At the hip end of a leg exerciser, a cover closes over the rail's end and the bar that carries the frame's hinges.

X runs toward the hip, and the rail ends at X 672; Y from the middle, Z from the table.

- Lower half: seam at Z 20, X 617 to 756, up to 260 mm wide. Its screw wells end at Z 14.5, at (678,±104) and (712,±68).
- Rail: 126 mm wide, top Z 39.5; ridge 48 mm wide to Z 43.
- Two rubber lips, 21 mm wide together, lie on the ridge to the rail's end and must not creep out. A 5 mm post parts and lifts them, and stops at X 613.5.
- Cross bar: 24 mm, axis X 739, Z 20, leaving at both sides.
- Lead socket: flatted 12 mm stem at (652,−84), pointing up.
- A coiled lead lies beside the rail under the descending frame: at most Z 32 there.
- Disinfectant, knocks. 600 a year.

Each zone is only as high as what lies beneath it. The side lobes stay at Z 29, which leaves the lead its room. The rear rises to Z 35 over the bar, whose top is at Z 32. The middle reaches Z 46 over the ridge at Z 43. In both cases that is a 2.5 mm wall and 0.5 mm of air.

The seam passes through the bar's axis, so the cover lifts straight off once the frame is off its hinges, and its half-round notch needs no slide. A slot 23 mm wide gives the lips room to lift ahead of the post. It ends at X 672.5, and its edge keeps the lips from creeping out.

The lobe on the lead's side has a D-shaped hole, so the socket can't turn when the plug is tightened. Four bosses reach below the seam to Z 14.5, where the lower half's wells meet them.

Flame-retardant ABS is moulded with 3 degrees of draft, and the creases between the bodies are filled with a radius that wipes clean.

CAD program (CadQuery, mm):

```python
"""Hip cover."""

from math import atan2, cos, radians, sqrt, tan
import cadquery as cq

WALL = 2.5
FOOT_H = 3
FLOOR = FOOT_H + WALL  # the rail lies on this level
TOP_DRAFT = 3
WING_Y = 146
HIP_SEAM, LOBE_TOP, TUNNEL_TOP, HIP_TOP = 20, 29, 35, 46  # the coiled lead lies on a lobe, under the frame; behind the lobes the cover rises over the cross bar
LOBE_END, TUNNEL_START = 704, 722
HIP_FRONT, HIP_BACK = 617, 756
HIP_HALF = [(HIP_FRONT - 0.5, 64, 16), (642, 124, 42), (700, 131, 18), (714, 110, 6), (HIP_BACK, 110, 15)]
HIP_LOBES = [(x, -y, r) for x, y, r in HIP_HALF] + HIP_HALF[::-1]
HIP_HUMP_FOOT = [(HIP_FRONT, -78, 16), (728, -78, 40), (728, 78, 40), (HIP_FRONT, 78, 16)]
HIP_HUMP_CROWN = [(HIP_FRONT + 2, -54, 14), (706, -54, 30), (706, 54, 30), (HIP_FRONT + 2, 54, 14)]
HIP_POSTS = [(x, side * y) for x, y in ((678, 104), (712, 68)) for side in (-1, 1)]
HIP_POST_Z = 14.5  # where the cover's bosses meet the bottom's wells
SOCKET_STEM = 12
SOCKET_FLAT = 5
ELBOW_AT = (652, -84)
ELBOW_TURN = -85
RAIL_END = 672
RAIL_Y = 63
RAIL_H = 34
RAIL_TOP = FLOOR + RAIL_H
RIDGE_TOP = 43
RIDGE_Y = 24
BAR_X = 739
BAR_D = 24
SIDE = 112  # from the middle to the plane of the tubes
HINGE_Y = SIDE + 12.5


def outline(corners, inset=0.0):
    """A face through corners (x, y, radius), listed anticlockwise, with every edge moved in by inset."""
    turns = []
    for k, (x, y, r) in enumerate(corners):
        here = cq.Vector(x, y)
        come = (here - cq.Vector(*corners[k - 1][:2])).normalized()
        go = (cq.Vector(*corners[(k + 1) % len(corners)][:2]) - here).normalized()
        turn = atan2(come.cross(go).z, come.dot(go))
        here = here + cq.Vector(-come.y - go.y, come.x + go.x).normalized() * (inset / cos(turn / 2))
        lead = max(r - inset * (1 if turn > 0 else -1), min(r, 0.6)) * abs(tan(turn / 2)) if r else 0
        turns.append((here - come * lead, come, here + go * lead))
    edges = []
    for k, (start, way, end) in enumerate(turns):
        if (end - start).Length > 1e-6:
            edges.append(cq.Edge.makeTangentArc(start, way, end))
        edges.append(cq.Edge.makeLine(end, turns[(k + 1) % len(turns)][0]))
    return cq.Sketch().face(cq.Wire.assembleEdges(edges))


def post(d, z0, z1, draft):
    """A drafted round post that is d across at z0 and widens toward z1."""
    height = abs(z1 - z0)
    way = cq.Vector(0, 0, 1 if z1 > z0 else -1)
    cone = cq.Solid.makeCone(d / 2, d / 2 + height * tan(radians(draft)), height, cq.Vector(0, 0, z0), way)
    return cq.Workplane(obj=cone)


def blended(first, second, radius):
    """Two bodies as one, with the creases between them filled."""
    body = first.union(second)

    def is_crease(edge):
        middle = cq.Vertex.makeVertex(*edge.positionAt(0.5).toTuple())
        return all(middle.distance(part.val()) < 1e-3 for part in (first, second))

    creases = [e for e in body.edges().vals() if e.BoundingBox().zmax > 0.5 and is_crease(e)]
    return body.newObject(creases).fillet(radius)


def hip_lobes(inset):
    """The low lobes, and the tunnel over the cross bar behind them."""
    low, high = LOBE_TOP - HIP_SEAM, TUNNEL_TOP - HIP_SEAM
    side_view = [(HIP_FRONT - 9, -9, 0), (HIP_BACK + 9, -9, 0), (HIP_BACK + 9, high, 0), (TUNNEL_START, high, 25), (LOBE_END, low, 25), (HIP_FRONT - 9, low, 0)]
    body = (
        cq.Workplane("XY")
        .placeSketch(outline(HIP_LOBES, inset))
        .extrude(high + 1, taper=TOP_DRAFT)
        .intersect(lengthwise(outline(side_view, inset), -WING_Y, WING_Y))
    )
    tops = body.faces().filter(lambda f: f.normalAt().z > 0.5).vals()
    top_edges = [e for f in tops for e in f.Edges()]
    rim = [e for e in top_edges if sum(e.isSame(other) for other in top_edges) == 1]
    return body.newObject(rim).fillet(6 - inset)


def hip_top_body(inset=0.0):
    foot = outline(HIP_HUMP_FOOT, inset)
    crown = outline(HIP_HUMP_CROWN, inset * 0.7).moved(cq.Location(cq.Vector(0, 0, HIP_TOP - HIP_SEAM - inset)))
    hump = cq.Workplane("XY").placeSketch(foot, crown).loft(ruled=True).faces(">Z").edges().fillet(4 - inset)
    return blended(hip_lobes(inset), hump, 3).translate((0, 0, HIP_SEAM))


def across(face, x0, x1):
    """A face drawn in (y, z), run along x."""
    return cq.Workplane("YZ", origin=(x0, 0, 0)).placeSketch(face).extrude(x1 - x0)


def lengthwise(face, y0, y1):
    """A face drawn in (x, z), run along y."""
    return cq.Workplane("XZ", origin=(0, y1, 0)).placeSketch(face).extrude(y1 - y0)


def rail_notch(seam, x0, x1):
    """The notch that the rail passes in a top shell."""
    half = [(RAIL_Y + 1.2, seam - 2, 0), (RAIL_Y + 0.2, RAIL_TOP + 0.3, 15.5), (RIDGE_Y + 4, RAIL_TOP + 0.3, 0), (RIDGE_Y + 0.5, RIDGE_TOP + 0.3, 0), (11.3, RIDGE_TOP + 0.3, 0), (11, RIDGE_TOP + 1.5, 0)]
    return across(outline(half + [(-y, z, r) for y, z, r in half[::-1]]), x0, x1)


def socket_hole(workplane, depth):
    """The D hole for a socket's stem, cut depth both ways; its flat lies toward +x."""
    r, flat = SOCKET_STEM / 2 + 0.1, SOCKET_FLAT + 0.1
    y = sqrt(r**2 - flat**2)
    return workplane.moveTo(flat, y).threePointArc((-r, 0), (flat, -y)).close().extrude(depth, both=True)


def bar_notch(half=HINGE_Y):
    return cq.Workplane("XZ", origin=(BAR_X, 0, HIP_SEAM)).circle((BAR_D + 0.4) / 2).extrude(half, both=True)


def screw_bosses(places, foot, body):
    """Bosses for 3.5 mm tapping screws, from the level foot up to the shell's ceiling."""
    boss = post(7, foot, foot + 32, 0.7).cut(post(2.4, foot + 33, foot - 1, 0.5))
    core = body(WALL - 0.5)
    bosses = []
    for x, y in places:
        blank = boss.translate((x, y, 0))
        above = blank.cut(core).solids(">Z")
        bosses.append(blank.cut(above))
    return bosses


cover = (
    hip_top_body()
    .cut(hip_top_body(WALL))
    .cut(rail_notch(HIP_SEAM, HIP_FRONT - 1, HIP_FRONT + 22))
    .cut(bar_notch())
)

# the rail's slot runs on into the cover, whose edge stops the lips
slot = (
    cq.Workplane("XY", origin=(HIP_FRONT, 0, RAIL_TOP))
    .box(2 * (RAIL_END + 0.5 - HIP_FRONT), 23, 10, centered=(True, True, False))
    .edges("|Z")
    .fillet(1.5)
)
cover = cover.cut(slot)

for boss in screw_bosses(HIP_POSTS, HIP_POST_Z, hip_top_body):
    cover = cover.union(boss)

elbow = cq.Workplane("XY", origin=(*ELBOW_AT, LOBE_TOP)).transformed(rotate=(0, 0, ELBOW_TURN))
result = cover.cut(socket_hole(elbow, 4))
```
